The front fork of a three-wheeled street sweeper turns in this part. Heights are from the ground, on the steering axis. It is held by a 4 mm steel deck with its top at 555 and by the 5 mm floor of a steel channel from 405 to 410; both get a hole to suit. It takes three bought items: a 32008 X bearing cup (68 outside, 14.5 wide), back at 326, open downward; a 50/68/8 seal below that; and a 30206 cup (62 outside, 14 wide), back at 500, open upward. The kingpin between them is 40 mm thick at most. The fork's crown turns below, its top at 284, and the steering gear above, from 558. Load: 2,330 N upward at the wheel and, in a knock, the same sideways at the ground. Wet grit comes from below. We need 300 a year.

Everything here is round about one axis, so I turn it from thick-walled S235 tube, which welds readily to deck and channel. It is 80 mm outside and runs from 298 to 555: flush with the deck, 14 mm clear of the crown.

The lower bore, 67.96 mm, takes cup and seal one behind the other. The upper seat is 61.96 mm and only 14 mm long; above it the bore opens to 64, so the cup slides freely until it is pressed home. Between the seats the bore is 54 mm, with a short 61 mm step behind the lower cup. It clears the kingpin and leaves a shoulder behind each cup.

Welding pulls a nearby bore out of round. The upper seat ends 37 mm under the deck and the lower one 79 mm under the channel.

A 2,330 N knock at the ground loads the lower bearing with about 2,330 × 507/188 = 6,280 N. At the channel, 86 mm higher, that is 540 N m; over 39,800 mm³ it gives 14 MPa.

CAD program (CadQuery, mm):

```python
"""Headstock."""

import cadquery as cq

WAIST_Z = 555
HEAD_Z, HEAD_D, HEAD_BORE = 298, 80, 54
CUP_ZS = (326, 500)  # backs of the cups; both seats lie 37 or more from the welds
TAPER_BEARING = (30, 62, 17.25, 16, 14)
HEADSTOCK = [(HEAD_D, HEAD_Z), (0, WAIST_Z)], [(67.96, HEAD_Z), (61, CUP_ZS[0]), (HEAD_BORE, CUP_ZS[0] + 4), (61.96, CUP_ZS[1]), (64, CUP_ZS[1] + TAPER_BEARING[4]), (0, WAIST_Z)]


def stepped(steps, lead=0.6, inside=False):
    """The (radius, z) line of (diameter, from z) steps, with a lead-in on every edge that stands out."""
    way, line = -1 if inside else 1, []
    for k, ((d, z0), (after, z1)) in enumerate(zip(steps, steps[1:])):
        r, before = d / 2, steps[k - 1][0]
        line += [(r - way * lead, z0), (r, z0 + lead)] if not before or way * (d - before) > 2 * lead else [(r, z0)]
        line += [(r, z1 - lead), (r - way * lead, z1)] if not after or way * (d - after) > 2 * lead else [(r, z1)]
    return line


def lathed(outside, inside):
    profile = stepped(outside) + stepped(inside, inside=True)[::-1]
    return cq.Workplane("XZ").polyline(profile).close().revolve(360, (0, 0), (0, 1))


# seats for a 50 x 68 seal, a 32008 X cup and a 30206 cup
tube = lathed(*HEADSTOCK)

result = tube
```
